Under a scrap grab's rotator sits a flange, 330 mm across and 20 thick, on a tube of 220 mm outside diameter. The tube is 108 mm long and ends on a shoulder plate 254 mm across. Twelve M12 screws hold the flange on a 137 mm radius, 27 mm outside the tube, and the grab bends the joint with up to 32 kN m when it is forced against something. We want four pieces round the tube that stiffen the flange; each has 35 mm to the nearest screws' centres on both sides. Hose fittings stick out of the tube 30° to either side, to a radius of 138 mm, 33 and 58 mm from the flange. Scrap must not reach them easily. That makes 160 pieces a year.

At 32 kN m the worst screw pulls 2 × 32 / (12 × 0.137) = 39 kN, 27 mm outside the tube's wall. That bends the flange's rim up, away from the tube, so a rib on that side holds it down through its welds, out to a radius of 160 mm, beyond the screws. On the opposite side, where the joint is pressed together, the rib props the flange from below.

From there the outer edge slopes in to the shoulder plate's rim at 127 mm. Level with the hose fittings the rib still stands 8 to 17 mm farther out than their ends, so it takes some of the knocks. A straight beam lying across two ribs can still reach the fittings.

It is laser-cut from 10 mm S355. With 5 mm either side of its middle, there is room for a screw's 18 mm head and the key.

The two inner corners are cut off by 8 mm, to clear the welds between tube, flange and shoulder. At the flange the edge rises straight for 20 mm before it slopes, so the weld doesn't end on a thin point.

The part in OpenSCAD (millimetres):

```openscad
// Neck rib. Stiffens the flange, and wards scrap off the hose adapters.
//
// x runs down the grab's axis from a pin above the rotator: the flange's underside lies at x = 302, the shoulder plate at 410.
// y is the radius from that axis, z the rib's thickness.

$fn = 96;

HEAD_FACE = 215;
HEAD_FLANGE_T = 20;
ROTATOR_FACE = HEAD_FACE + HEAD_FLANGE_T;
ROTATOR_HEIGHT = 45;
ROTATOR_STEP = 6;
ROTATOR_FACING = 2;  // the rotator's bearing ring is let so deep into the flange above it and the one below, cut after welding
ROTATOR_SEAT = ROTATOR_FACE - ROTATOR_FACING;
TOWER_SEAT = ROTATOR_SEAT + ROTATOR_STEP + ROTATOR_HEIGHT;
TOWER_FACE = TOWER_SEAT - ROTATOR_FACING;
TOWER_R = 165;
TOWER_FLANGE_T = 20;
NECK = 220;
NECK_END = 410;
NECK_RIB_T = 10;
SHOULDER_R = 127;

NECK_START = TOWER_FACE + TOWER_FLANGE_T;

wall = NECK / 2;
snipe = 8;

module rib() {
    linear_extrude(NECK_RIB_T)
        polygon([
            [NECK_START + snipe, wall],
            [NECK_END - snipe, wall],
            [NECK_END, wall + snipe],
            [NECK_END, SHOULDER_R],
            [NECK_START + 20, TOWER_R - 5],
            [NECK_START, TOWER_R - 5],
            [NECK_START, wall + snipe]
        ]);
}

rib();
```
